Design the body of a vacuum robot's brush roller. It carries the sweeping strips and turns between a driven end and an idle end. Distances run along the axis from the drive's shoulder, in mm.

- Drive: a square peg, 11.7 across flats with corners rounded 2.5, reaching 4.5 in from the shoulder.
- Idle end: a 686 ball bearing, 13 x 5, its outer face at 168.6.
- Four strips at 90°, from 9.1 to 167.1. Their feet are just under 1.6 thick and start 6.9 from the axis. Each is a V whose point trails its ends by 8, and they are glued in.
- 1,000 rpm; 0.22 N·m when jammed.
- Hair, grit and damp. The owner pulls the roller off its drive to clean it.
- Yearly need: 100,000.

A moulded ABS tube is light and stiff enough, and takes the glue. It is 18.4 mm across and 168.3 long, so each strip sits in a groove up to 2.3 deep.

The grooves are 1.6 wide. Each mould half forms one and two side slides form the others, so all four are cut straight toward their own side.

Two long cores make the bores, 11.7 at their mouths and narrowing inward, and leave a 2 mm web in the middle. The thinnest wall, about 1 mm, lies between the grooves and the bearing's seat. Along the bores it is at least 1.3 mm, and as a closed tube it sees roughly 220 / (2 × π × 6.3² × 1.3) = 0.7 MPa at the jam torque.

The 12 mm square socket is 6 deep, so the peg slides in with 0.3 play and never bottoms. A collar 20.4 across thickens the wall over the socket's corners from 1.7 to 2.7 mm. The bearing presses lightly into a 12.92 seat with a lead-in.

CAD program (build123d, mm):

```python
"""Roller core. About the y axis, with four V grooves, a square socket and the seat of a 686 bearing.

The drive's shoulder lies at y = 80.6, 0.3 beyond the core's end; the brief's distances run from there toward -y.
"""

import math
from build123d import *

DRAFT = 0.6  # degrees, on the socket and the two long bores
SHALLOW = 3
LEAD_IN = 0.4  # chamfer at the mouth of the bearing's seat
CORE_D = 18.4
CORE_Y0 = -88
CORE_Y1 = 80.3
SQUARE = 12
BLADE_Y0, BLADE_Y1, CHEVRON, BLADE_T, GROOVE_R = -86.5, 71.5, 4, 1.6, 6.9
ROLLER_MID = (BLADE_Y0 + BLADE_Y1) / 2


def rect(x0, x1, y0, y1, radius=0):
    with BuildSketch() as sketch:
        with Locations(((x0 + x1) / 2, (y0 + y1) / 2)):
            RectangleRounded(abs(x1 - x0), abs(y1 - y0), radius) if radius else Rectangle(abs(x1 - x0), abs(y1 - y0))
    return sketch.sketch


def discs(diameter, *places):
    with BuildSketch() as sketch:
        with Locations(*(places or [(0, 0)])):
            Circle(diameter / 2)
    return sketch.sketch


def polygon(*corners):
    """Corners are (x, y), or (x, y, radius)."""
    with BuildSketch() as sketch:
        with BuildLine():
            Polyline(*[c[:2] for c in corners], close=True)
        make_face()
        for c in corners:
            if len(c) == 3:
                fillet(sketch.vertices().sort_by_distance((*c[:2], 0))[0], c[2])
    return sketch.sketch


def plane_at(axis, level):
    """Sketches lie in (x, y) along z, in (x, z) along y, and in (y, z) along x."""
    return {"z": Plane.XY.offset(level), "y": Plane.XZ.offset(-level), "x": Plane.YZ.offset(level)}[axis]


def prism(outline, start, end, axis="z", draft=None):
    """The outline extruded from start to end; if it is deep, it narrows on the way by the draft."""
    plane, way = plane_at(axis, start), Vector(*[(end - start) * (axis == a) for a in "xyz"])
    draft = DRAFT * (way.length > SHALLOW + 0.01) if draft is None else draft
    solids = []
    for face in outline.faces():
        solid = Solid.extrude(plane * face, way)
        if draft:
            walls = [f for f in solid.faces() if abs(f.normal_at().dot(way.normalized())) < 0.5]
            solid = solid.draft(walls, Plane(plane.origin, z_dir=way), draft)
        solids.append(solid)
    return Part(solids)


def pad(outline, start, end, axis="z", draft=None):
    add(prism(outline, start, end, axis, draft))


def pocket(outline, start, end, axis="z", draft=None):
    add(prism(outline, start, end, axis, draft), mode=Mode.SUBTRACT)


def block(outline, start, end, axis="z"):
    pad(outline, start, end, axis, 0)


def bore(outline, start, end, axis="z"):
    pocket(outline, start, end, axis, 0)


def remove(solid):
    add(solid, mode=Mode.SUBTRACT)


def lead_in(diameter, places, mouth, toward, axis="z"):
    pocket(discs(diameter + 2 * LEAD_IN, *places), mouth, mouth + math.copysign(LEAD_IN + 0.1, toward - mouth), axis, 45)


def square(side):
    return rect(-side / 2, side / 2, -side / 2, side / 2, 2.5)


def chevron(thickness):
    """Plan of a V along the roller."""
    line = [(-CHEVRON, BLADE_Y0), (CHEVRON, ROLLER_MID), (-CHEVRON, BLADE_Y1)]
    return polygon(*[(x + thickness / 2, y) for x, y in line], *[(x - thickness / 2, y) for x, y in line[::-1]])


middle = (CORE_Y0 + CORE_Y1) / 2
with BuildPart() as core:
    block(discs(CORE_D), CORE_Y0, CORE_Y1, "y")
    block(discs(CORE_D + 2), CORE_Y1 - 8, CORE_Y1, "y")
    for quarter in range(4):
        remove(Rot(0, 90 * quarter, 0) * prism(chevron(BLADE_T), GROOVE_R, CORE_D, draft=0))
    pocket(square(SQUARE), CORE_Y1, CORE_Y1 - 6, "y")
    pocket(discs(11.7), CORE_Y1 - 6, middle + 1, "y")
    bore(discs(12.92), CORE_Y0, CORE_Y0 + 5, "y")
    lead_in(13, [(0, 0)], CORE_Y0, 0, "y")
    pocket(discs(11.7), CORE_Y0 + 5, middle - 1, "y")

result = core.part
```
